Five motor leads pass through a window in an aluminium wall, from a servo motor's winding to its control board. The window has to be closed around them, to protect the leads from its edge and keep dust from the encoder.

- Window: 6.6 × 16.6 mm with 1 mm corners, in a wall 2.1 mm thick, opening by 3° a side toward the board.
- Leads: 1.3 mm diameter, in one row at 3 mm pitch along the window's long middle line.
- The leads already carry their plug, which is far bigger than any lead.
- Fitted by hand from the board's side.
- Free room from the wall's faces: 2.5 mm toward the winding, 5 mm toward the board.
- Temperature: about 100 °C at the leads.

20,000 windows are to be closed a year.

Since the plug is already on, nothing can be threaded over the leads. The grommet is split along their row into two equal halves, so one mould serves both. Each half has five half-round grooves of 1.3 mm. The halves are closed around the leads and pushed in together.

Silicone stands the heat and is soft enough for the push. The waist is 0.1 mm larger than the window all round, so it seals and stays put. On the winding's side a 0.9 mm nose, tapered at 30°, leads in and then snaps behind the wall with a 0.4 mm lip. On the board's side a 3.5 mm tail, about 0.4 mm larger all round than the window is there, stops the push and guides the leads before they bend.

The mould parts at the flat split face, and ridges on its core form the grooves, so nothing is undercut there.

The model, in build123d:

```python
"""Grommet."""

import math
from functools import cache
from build123d import *

WEB_FRONT = -47.4
WEB_REAR = -49.5
LEAD_WINDOW = (6.6, 16.6)
GROMMET_GRIP, GROMMET_LIP, GROMMET_NOSE, GROMMET_TAIL, LEAD_D = 0.1, 0.4, 0.9, 3.5, 1.3
MOTOR_PITCH = 3
MOTOR_POLES = 5


def oblong(x0, x1, y0, y1, r):
    return [(x0, y0, r), (x1, y0, r), (x1, y1, r), (x0, y1, r)]


def centred(at, size, r):
    return oblong(at[0] - size[0] / 2, at[0] + size[0] / 2, at[1] - size[1] / 2, at[1] + size[1] / 2, r)


def profile(corners, grow=0, z=0):
    """A polygon with rounded corners (x, y, radius), listed anticlockwise, grown by so much all round."""
    points, bends = [Vector(x, y, z) for x, y, _ in corners], []
    for k, (_, _, r) in enumerate(corners):
        before, after = (points[k] - points[k - 1]).normalized(), (points[(k + 1) % len(points)] - points[k]).normalized()
        turn = math.atan2(before.cross(after).Z, before.dot(after))
        corner = points[k] + (before + after).cross(Vector(0, 0, 1)) * (grow / (1 + math.cos(turn)))
        reach = r and max(r + (grow if turn > 0 else -grow), 0.1) * math.tan(abs(turn) / 2)
        bends.append((corner - before * reach, before, corner + after * reach))
    edges = []
    for (start, way, end), (following, _, _) in zip(bends, bends[1:] + bends[:1]):
        if (end - start).length > 1e-6:
            edges.append(Edge.make_tangent_arc(start, way, end))
        edges.append(Edge.make_line(end, following))
    return Face(Wire(edges))


def drafted(corners, z0, z1, draft, grow=0, round_end=0):
    """A prism that has the outline at z0 and narrows by the draft toward z1, where its edge may be rounded."""
    shrink = abs(z1 - z0) * math.tan(math.radians(draft))
    prism = Solid.make_loft([profile(corners, grow, z0).outer_wire(), profile(corners, grow - shrink, z1).outer_wire()], ruled=True)
    return prism.fillet(round_end, prism.faces().sort_by(Axis.Z)[-1 if z1 > z0 else 0].edges()) if round_end else prism


def lathed(points, at=(0, 0)):
    """A solid of revolution from its half section (radius, z)."""
    section = Face(Wire.make_polygon([(at[0] + r, at[1], z) for r, z in points]))
    return Solid.revolve(section, 360, Axis((*at, 0), (0, 0, 1)))


def bore(at, d, z0, z1):
    return lathed([(0, z0), (d / 2, z0), (d / 2, z1), (0, z1)], at)


def spaced(count, pitch, middle=0):
    return [middle + (k - (count - 1) / 2) * pitch for k in range(count)]


def grommet_grooves():
    return [bore((0, y), LEAD_D, -GROMMET_TAIL, WEB_FRONT - WEB_REAR + GROMMET_NOSE) for y in spaced(MOTOR_POLES, MOTOR_PITCH)]


@cache
def make_grommet():
    """One of two halves that close round the five leads and are pushed into the window; its waist runs from z = 0 through the web."""
    web, outline = WEB_FRONT - WEB_REAR, centred((0, 0), LEAD_WINDOW, 1)
    with BuildPart() as grommet:
        add(drafted(outline, 0, -GROMMET_TAIL, 0, grow=GROMMET_LIP + GROMMET_GRIP))
        add(drafted(outline, web, 0, -3, grow=GROMMET_GRIP))
        add(drafted(outline, web, web + GROMMET_NOSE, 30, grow=GROMMET_LIP))
        add(grommet_grooves(), mode=Mode.SUBTRACT)
        split(bisect_by=Plane.YZ)
    return grommet.part


result = make_grommet()
```
